A rider's thumb, often gloved and wet, pushes this part with up to 60 N to change gear. It is fixed for good to a flat steel arm, 2 mm thick, that swings 76° about the origin, tapers to a tip near (57, −21) and has 3 mm holes at (37, −9.5) and (47, −15.5); the thumb needs a surface at least 30 mm long and, over its middle, 12 mm high, along a line that starts at (33.6, −19.7) and runs at −28°. Within 30 mm of the axis the shifter's housing lies 2.6 mm above the arm's mid-plane, and half a million are needed a year.

Moulding the paddle straight over the arm fixes it without screws or glue. Glass-filled PA6 is stiff enough for the push and does not rust.

The base is 4 mm thick, so it covers the arm by 1 mm on each face and still passes 0.6 mm under the housing. Plastic runs through the arm's two holes and ties both faces together.

The pad is 36 mm long and up to about 15 mm high. Most of it hangs below the arm, away from the housing, and its edges are rounded for the thumb. A groove cored under the crest keeps that part from becoming a thick lump that would sink as it cools.

The arm must not shift as the plastic flows in, so pins hold it in the mould. They leave two pairs of 2 mm holes.

The part in FreeCAD (millimetres):

```python
"""Thumb paddle."""

from math import cos, radians, sin, tan
import FreeCAD as App
import Part
from FreeCAD import Vector


def polar(r, angle, *corner):
    return (r * cos(radians(angle)), r * sin(radians(angle)), *corner)


def turned(points, angle):
    """Points of a frame turned by angle."""
    c, s = polar(1, angle)
    return [(x * c - y * s, x * s + y * c, *corner) for x, y, *corner in points]


THUMB_STROKE = 76
THUMB_T = 2
DRIVE_AT = 178
TAB_AT = 120
TAB_W = 7
THUMB_ARM = [(55.6, -24.1, 2.5), (58.5, -18.8, 2.5), (24, 4.5, 15), *turned([(13.6, -TAB_W / 2, 0.5), (10.7, -TAB_W / 2, 0.4)], TAB_AT - THUMB_STROKE),
             polar(11.6, 62, 8), polar(11.6, 100, 9), *turned([(10.7, TAB_W / 2, 0.4), (13.6, TAB_W / 2, 0.5)], TAB_AT),
             *turned([(21.2, -3.2, 4.2), (21.2, 3.4, 4.2)], DRIVE_AT), (-4, -12.5, 12), (26, -9.3, 20)]
THUMB_KEYS, KEY_D = [(37, -9.5), (47, -15.5)], 3  # the paddle's plastic runs through these holes
PADDLE = [(23, 12, 0.6), (21.8, 7, 5), (22, -10.9, 1), (28.6, -12.9, 6), (33.4, -19, 2), (62.5, -31.5, 1.5), (65.5, -29, 3), (61.3, -17.8, 16), (31, 5.8, 40)]
PADDLE_T, PIN_HOLE_D, THUMB_PIN_HOLES = 4, 2, [(30.6, -7.5), (54.2, -19.5)]
PAD_ORIGIN, PAD_ANGLE = (33.6, -19.7), -28
PAD_ROWS = [(-3, 1.8, 10, 1.5, -2.5), (0, 0.2, 10, 2.6, -7), (8, 0, 10, 3.5, -10.5), (18, 0, 10, 3.8, -11.4), (27, -0.1, 9.5, 3.6, -10.5), (31.5, -0.2, 7.5, 3, -8), (33, 0.6, 5.5, 2.2, -4.5)]  # along, set back, width, crest, depth
DRAFT = 1


def outline(placement, corners):
    """A polygon of (x, y, corner radius), drawn in the placement's XY plane."""
    points = [Vector(x, y, 0) for x, y, _ in corners]
    bends = []
    for before, at, after, (*_, r) in zip(points[-1:] + points, points, points[1:] + points, corners):
        u, v = (before - at).normalize(), (after - at).normalize()
        half = u.getAngle(v) / 2
        bend = [at]
        if r:
            bend = [at + u * (r / tan(half)), at + (u + v).normalize() * (r / sin(half) - r), at + v * (r / tan(half))]
        bends.append(bend)

    edges = []
    start = bends[0][-1]
    for bend in bends[1:] + bends[:1]:
        edges.append(Part.LineSegment(start, bend[0]).toShape())
        if len(bend) > 1:
            edges.append(Part.Arc(*bend).toShape())
        start = bend[-1]
    wire = Part.Wire(edges)
    wire.Placement = placement
    return wire


def level(z):
    return App.Placement(Vector(0, 0, z), App.Rotation())


def make_thumb_arm():
    """The arm with its key holes, centred on the paddle's thickness."""
    arm = Part.Face(outline(level(-THUMB_T / 2), THUMB_ARM)).extrude(Vector(0, 0, THUMB_T))
    keys = [Part.makeCylinder(KEY_D / 2, THUMB_T, Vector(x, y, -THUMB_T / 2)) for x, y in THUMB_KEYS]
    return arm.cut(keys)


def pad_groove():  # cored under the crest
    wires = []
    for z, inset in ((-8, 0), (1, 9 * tan(radians(DRAFT)))):
        x0, x1 = 3 + inset, 28 - inset
        y0, y1 = 3.2 + inset, 5.3 - inset
        r = 0.9 - inset
        corners = [(x0, y0, r), (x1, y0, r), (x1, y1, r), (x0, y1, r)]
        wires.append(outline(level(z), corners))
    return Part.makeLoft(wires, True, True)


across = App.Rotation(Vector(1, 1, 1), 120)  # x runs along Y, y along Z
pad_rows = []
for along, back, width, crest, depth in PAD_ROWS:
    corners = [(0, 0, 0), (0.5, depth, 1), (3, depth, 1), (3.5, -1, 0), (width, -1, 0), (width, 1.2, 0), (width / 2, crest + 0.2, 1.5), (0.4, crest, 1.3)]
    pad_rows.append(outline(App.Placement(Vector(along, back, 0), across), corners))
pad_place = App.Placement(Vector(*PAD_ORIGIN, 0), App.Rotation(Vector(0, 0, 1), PAD_ANGLE))
pad = Part.makeLoft(pad_rows, True, False, False, 8)
pad.Placement = pad_place
groove = pad_groove()
groove.Placement = pad_place

# left by the pins that hold the arm in the mould
pin_holes = [Part.makeCylinder(PIN_HOLE_D / 2, 8, Vector(x, y, -4)) for x, y in THUMB_PIN_HOLES]

paddle = Part.Face(outline(level(-PADDLE_T / 2), PADDLE)).extrude(Vector(0, 0, PADDLE_T))
rims = [edge for edge in paddle.Edges if edge.BoundBox.ZLength < PADDLE_T / 2]
paddle = paddle.makeFillet(0.5, rims)

result = paddle.fuse(pad).cut(groove).cut(pin_holes).cut(make_thumb_arm()).removeSplitter()
Part.show(result)
```
